- Closes a small housing in which five sprung sliders share the pull on a robotic hand's fingers.
- Datum: the axis of a Ø6 mm coil spring that passes through, on the housing's open face.
- Chambers: 6.1 mm square, centred at x = -7.4, 0 and 7.4 with y = 7.4, and at x = ±7.4 with y = 0.
- Sliders: 5.5 mm square with 0.5 mm corner radii; each must stop at this face, pushed by 0.5 N.
- Each slider carries a screw whose Ø5 mm head goes in and out through this face in every stroke, and is turned from outside. Under the head is a cone, 2 mm long and down to Ø2.3 mm; its outer edge has a 0.8 mm chamfer.
- Housing: 23.2 x 15.8 mm with 2.2 mm corner radii, centred at x = 0, y = 3.7, with round-ended ears, 5 mm wide, that have Ø1.75 mm holes, 6 mm deep, at x = ±12.8, y = 3.7.
- It rides on a smooth shell beside moving cords. Dry.
- 5 a year.

Each opening must pass a Ø5 mm head and yet stop a 5.5 mm square. A round hole of 5.6 mm does both: the head, when centred, has 0.3 mm all round, while the slider's corners reach 3.7 mm from its centre and rest 0.9 mm beyond the hole's edge. No separate stop is needed. A slider can lean until its screw's head meets the chamber's wall, 0.55 mm off centre, or 0.8 mm toward a corner. That is up to 0.5 mm more than the hole allows, so the head's cone must lead it in and its 0.8 mm chamfer must lead it out.

The sliders push with 2.5 N together, so strength asks little. The thickness of 2 mm suits the narrow webs: between the Ø6.6 mm hole for the coil spring and the outer edge there is only 0.9 mm, and 0.6 mm at the chamfered face.

The outline follows the housing and its ears, so there is no ledge at the joint to catch a cord, and the outer edge is chamfered by 0.3 mm. Two tapping screws through the ears hold it and let the springs be reached.

It is sintered in PA12. For five a year the holes cost nothing extra that way, and nylon slides well on the screw heads.

The part in build123d (millimetres):

```python
"""Combiner cover. The sliders rest on it by their corners; the trim screws pass through it."""

from build123d import *

GAP = 0.3
SPRING_D = 6
COMBINER_WALL = 1.2
COMBINER_CORNER = 2.2
CHAMBER, CHAMBER_PITCH = 6, 7.4
CHAMBERS = [(i * CHAMBER_PITCH, j * CHAMBER_PITCH) for i, j in ((-1, 1), (0, 1), (1, 1), (1, 0), (-1, 0))]  # from the index to the thumb
COVER_T, COVER_SCREW_X, COVER_EAR = 2, 12.8, (5, 6)  # the ears for its two screws: width, length
TRIM_HEAD = (5, 3)
DOWN = (Align.CENTER, Align.CENTER, Align.MAX)


def cover_screws(z):
    return [Pos(side * COVER_SCREW_X, CHAMBER_PITCH / 2, z) for side in (-1, 1)]


def combiner_section(ears):
    with BuildSketch() as section:
        with Locations((0, CHAMBER_PITCH / 2)):
            side = CHAMBER + 2 * COMBINER_WALL
            RectangleRounded(2 * CHAMBER_PITCH + side, CHAMBER_PITCH + side, COMBINER_CORNER)
            if ears:
                SlotCenterToCenter(2 * COVER_SCREW_X, COVER_EAR[0])
    return section.sketch


with BuildPart() as cover:
    extrude(combiner_section(True), -COVER_T)
    chamfer(cover.edges().group_by(Axis.Z)[0], GAP)
    Cylinder(SPRING_D / 2 + GAP, COVER_T, align=DOWN, mode=Mode.SUBTRACT)
    with Locations(*CHAMBERS):
        Cylinder(TRIM_HEAD[0] / 2 + GAP, COVER_T, align=DOWN, mode=Mode.SUBTRACT)
    with Locations(*cover_screws(0)):
        Cylinder(1.2, COVER_T, align=DOWN, mode=Mode.SUBTRACT)

result = cover.part
```
